This block joins a squeegee's arm to its beam. It sits between the arm's two plates and holds the screw about which the beam rolls to follow the floor.

Take the datum midway between the plates, on the roll axis, which runs front to back. The plates are 72.5 mm apart and 4.8 mm thick. Each has a 6.6 mm hole 12 mm below the datum, and 12 mm above it a slot that allows 1.7 mm either way for setting the pitch. The roll screw enters from behind; its 10 mm shoulder must seat 12.7 mm behind the datum, and 13 mm of M8 thread follows. A 9.5 mm bar crosses 17 mm ahead of the datum and 30 mm above it.

A snag pulls 500 N along the roll screw. The place is splashed with detergent. 300 a year.

The job is to space two plates, hold one screw and take four more, which a length of flat bar does. I saw 6061-T6 bar, 25.4 × 38.1 mm, to 72.5 mm, so only the ends and holes need work. The anodised surface stands splashes of mild detergent; strong alkali would attack it.

The 25.4 mm side lies front to back, which puts the rear face at 12.7 mm, where the shoulder seats. An M8 thread runs right through on the roll axis. The 38.1 mm side stands upright and leaves 7 mm of metal outside each M6 screw's centre.

Each end has two M6 threads, 12 mm deep, twice their diameter for aluminium. The block turns about the lower pair; 1.7 mm over 24 sets the pitch by 4 degrees either way.

As a beam between the plates it sees 500 × 72.5 / 4 = 9 N·m, and under 3 MPa beside the M8 hole.

The model, in FreeCAD:

```python
"""Pitch block. Clamped between the arm plates; the beam rolls on a shoulder screw in its middle. z runs across the machine, y up."""

import FreeCAD as App
import Part
from FreeCAD import Vector

THICK = 4.76
PITCH = {3: 0.5, 4: 0.7, 5: 0.8, 6: 1, 8: 1.25}
LINK_X = 41
PITCH_BLOCK = (25.4, 38.1)
PITCH_SCREWS = 12

X = Vector(1, 0, 0)


def tapped(d, mouth, depth, way, place=Vector()):
    """A blind thread on the z axis of a place, with the tap drill's run-on and point."""
    core, run = (d - PITCH[d]) / 2, depth + 3 * PITCH[d]
    axis = Vector(0, 0, way)
    start = place + Vector(0, 0, mouth)
    thread = Part.makeCylinder(d / 2, depth, start, axis)
    run_on = Part.makeCylinder(core, run - depth, start + axis * depth, axis)
    point = Part.makeCone(core, 0, 0.6 * core, start + axis * run, axis)
    return thread.multiFuse([run_on, point])


ARM_GAP = 2 * (LINK_X - THICK)

part = Part.makeBox(*PITCH_BLOCK, ARM_GAP, Vector(-PITCH_BLOCK[0] / 2, -PITCH_BLOCK[1] / 2, -ARM_GAP / 2))
part = part.cut(Part.makeCylinder(8 / 2, 2 * PITCH_BLOCK[0], Vector(-PITCH_BLOCK[0], 0, 0), X))
for s in (-1, 1):
    for y in (-PITCH_SCREWS, PITCH_SCREWS):
        part = part.cut(tapped(6, s * ARM_GAP / 2, 12, -s, Vector(0, y, 0)))

result = part
Part.show(result)
```
